Four of these stand in the culture of a 2 L glass fermenter and keep it from turning with the stirrer, whose drive gives at most 0.2 N m; that makes 800 a year, all steamed at 121 °C. Each hangs in a 3 mm wide notch of a steel ring, whose floor runs from radius 50.25 to 53 mm and is the datum for heights, and is joined to two spring bands, 10 mm high and 49.2 mm in inside radius, with their upper edges 8 and 251 mm below it. The lid comes down to 2 mm below the datum, except in a 6 mm wide pocket that starts at radius 45.5 and has its roof 3.5 mm above the datum, and the nearest tube, 6 mm thick on radius 39, stands 9.5° round from one baffle.

A flat strip with a hook at its top does this job, so I laser-cut it from 1.5 mm sheet with no bends. It stands in the culture and is steamed, hence 316L.

The blade is 9 mm wide, from radius 40.2 to 49.2, where its outer edge meets the bands. That leaves about 3 mm to the nearest tube. If the drive's full torque reaches the baffles, each takes 0.2 / 4 / 0.045 = 1.1 N. Even as a point load midway between the bands, 233 mm apart, this bends the strip by only 0.6 mm.

Near the top the blade narrows to 2.5 mm, and is that narrow from 3 mm below the notch floor, because the lid's underside comes down to 2 mm below it. The lug reaches out to radius 52.3 and so bears on 2 mm of the notch floor. At 3 mm high it stays 0.5 mm under the pocket's roof, so the lid never presses on it and lifts away without the baffles.

The model, in build123d:

```python
"""Baffle. x is the distance from the vessel's axis, y the height, with the notch floor at y = 327."""

from build123d import *

BAFFLE_Z = 66
BAFFLE_L = 253
BAFFLE_W = 9
BLADE_T = 1.5
LUG_Z, LUG_H, LUG_R, LUG_NECK = 327, 3, 52.3, 2.5  # the baffles hang in notches of the flange ring, clear of every tube and probe
BAND_R = 50.04
BAND_T = 0.8

outer, top = BAND_R - BAND_T, BAFFLE_Z + BAFFLE_L
inner, neck = outer - BAFFLE_W, outer - LUG_NECK
with BuildPart() as baffle:
    with BuildSketch():
        Polygon((inner, BAFFLE_Z), (outer, BAFFLE_Z), (outer, LUG_Z), (LUG_R, LUG_Z), (LUG_R, LUG_Z + LUG_H), (neck, LUG_Z + LUG_H),
                (neck, LUG_Z - LUG_H), (inner, top), align=None)
    extrude(amount=BLADE_T)

result = baffle.part
```
